Design the side wall of a freezer cabinet's outer shell. One is needed left and one right.

- Datum, in mm: inward from the outer face, back from the cabinet's front, up from the lower end.
- The shell is 775 deep and 1,575 high.
- Base and roof trays have 22 high flanges that lie against the wall's inside at both ends, from 3.8 to 771.2 back.
- Front: a magnetic door gasket seats 30.5 inward. A plastic strip snaps over the free edge, which must lie 41.5 inward, clear of the cold chamber wall at 50.5.
- Rear: the back panel lies on it, with 4 mm fixings 11 inward, at heights from 67.5 to 1,507.5 in steps of 360.
- Rigid foam fills the cabinet and bonds to the inside.
- Room air up to 32 °C; wiped with detergent and 70% ethanol.
- 6,000 a year.

Foam backs the wall and bonds to it, so thin sheet is enough: 0.91 mm DC01 steel. At 1.9 mm each panel would gain 835 x 1,575 x 0.99 mm x 7.85 g/cm³, about 10 kg. Steel also gives the gasket's magnets their seat.

The sheet is laser-cut and folded to a shallow channel. The front flange is 41.5 mm wide and stops 9 mm short of the chamber wall, where the plastic strip takes over and breaks the path for heat. It runs the full 1,575 mm, so the gasket meets one unbroken face down the side.

The rear flange is 22 mm wide with its rivet holes along the middle. They are 4.3 mm, to pass a 4 mm rivet after powder coating.

The holes are symmetrical about mid-height. The same panel, turned end for end, therefore serves left and right. The flat ends have no flanges of their own; the trays' flanges are spot-welded inside them.

CAD program (build123d, mm):

```python
"""Side panel, as it stands on the right: x = 0 is the outer face and inward is -x, y runs back from the front, z = 0 is mid-height, 787.5 above the lower end."""

from functools import cache
from build123d import *

T = 0.91
RIVET_HOLE = 4.3
W = 711
D = 775
BOTTOM, TOP = 63, 1638
MID = (BOTTOM + TOP) / 2
IN_W = 610
FRAME = 9  # from the chamber wall to the steel front flange
FLANGE = 22
FRONT = Rot(90, 0, 0)
REAR = Rot(0, 0, 180) * FRONT
OVER = Rot(0, 180, 0)


def spots(way, xs, ys, zs):
    return [Pos(x, y, z) * way for x in xs for y in ys for z in zs]


def both(size):
    return -size, size


SIDES = [Pos(W / 2, 0, MID), Pos(-W / 2, 0, MID) * OVER]
FLANGE_X = W / 2 - FLANGE / 2
SIDE_RIVETS = spots(REAR, both(FLANGE_X), [D + T], [MID + 360 * k for k in range(-2, 3)])


def folded(plane, points, t, start, end, radius=None):
    """Sheet whose middle runs through points, from start to end along the plane's normal."""
    with BuildPart() as sheet:
        with BuildSketch(plane.offset(start)):
            with BuildLine():
                FilletPolyline(*points, radius=(radius or t) + t / 2)
            trace(line_width=t)
        extrude(amount=end - start)
    return sheet.part


def pierce(home, places, d, depth=34):
    """Holes at places of the product, in the piece that stands at home."""
    with Locations(*[home.inverse() * place for place in places]):
        Cylinder(d / 2, depth, mode=Mode.SUBTRACT)


@cache
def make_side_panel():
    lip = (W - IN_W) / 2 - FRAME
    with BuildPart() as side:
        add(folded(Plane.XY, [(-lip, T / 2), (-T / 2, T / 2), (-T / 2, D - T / 2), (-FLANGE, D - T / 2)], T, BOTTOM - MID, TOP - MID))
        pierce(SIDES[0], SIDE_RIVETS, RIVET_HOLE)
    return side.part


result = make_side_panel()
```
